- Shows the minutes on a wall clock with a white dial; gold in colour.
- Datum: front end of the minute tube at z = 0, z toward the viewer.
- Tube: 3.5 mm outside, up to 0.018 mm under size. It turns the hand with 2.9 N mm. The hand is pushed on at any angle and must then stay put.
- Behind: the hour hand's front face, at z = -1.74.
- In front: a 1.7 mm pipe on the axis, ending at z = 0.5, and the second hand at z = 4.5.
- Minute marks lie 79 to 84 mm from the centre at twelve. Raised numerals begin at 93.8 mm and stand across the hand's plane.
- Kitchens and living rooms, continuous running, 200,000 hands a year.

Little torque is available, so the hand is light: aluminium 1050-H14 strip, 0.46 mm thick, stamped and anodised gold. A bar 5.5 mm wide and 91.5 mm long passes the marks at twelve and stays 2.3 mm short of the numerals. Its unbalance is 0.63 g × 9.81 × 46 mm = 0.28 N mm, a tenth of the drive.

Friction alone holds it, which allows any angle. A collar 0.8 mm long is drawn backward from the 10 mm hub and leaves 0.9 mm to the hour hand. Its 3.42 mm bore is 0.08 mm under the tube. That stretches the soft metal 2.3 %, past yield, so the grip changes little with small differences in bore. A 0.1 mm chamfer starts it on the tube. The pipe in front has ample room over the same bore.

The part in FreeCAD (millimetres):

```python
"""Minute hand."""

import FreeCAD as App
import Part
from FreeCAD import Vector

MINUTE_SEAT = 3.5
HAND_T = 0.46
GRIP, COLLAR_LEAD = 0.08, 0.1  # only the thin collar grips, by more than its bore scatters; a coined lead-in starts it on its tube
TIP_R = 0.3
MINUTE_HAND = dict(reach=91.5, width=5.5, hub=10, bore=MINUTE_SEAT - GRIP, collar=0.8)


def bar_hand(reach, width, hub, bore, collar):
    """A flat bar with a round hub, and a collar drawn toward the dial."""
    bar = Part.makeBox(width, reach, HAND_T, Vector(-width / 2, 0, 0))
    hand = Part.makeCylinder(hub / 2, HAND_T).fuse(bar).removeSplitter()
    corners = [
        e for e in hand.Edges
        if e.BoundBox.ZLength > HAND_T / 2 and e.CenterOfMass.y > 1
    ]
    hand = hand.makeFillet(TIP_R, corners)

    tube = Part.makeCylinder((bore + HAND_T) / 2, collar, Vector(0, 0, -collar))
    hole = Part.makeCylinder(bore / 2, collar + HAND_T + 2, Vector(0, 0, -collar - 1))
    hand = hand.fuse(tube).cut(hole).removeSplitter()
    mouth = [
        e for e in hand.Edges
        if isinstance(e.Curve, Part.Circle)
        and abs(e.Curve.Radius - bore / 2) < 1e-4
        and abs(e.Curve.Center.z + collar) < 1e-4
    ]
    return hand.makeChamfer(COLLAR_LEAD, mouth)


result = bar_hand(**MINUTE_HAND)
Part.show(result)
```
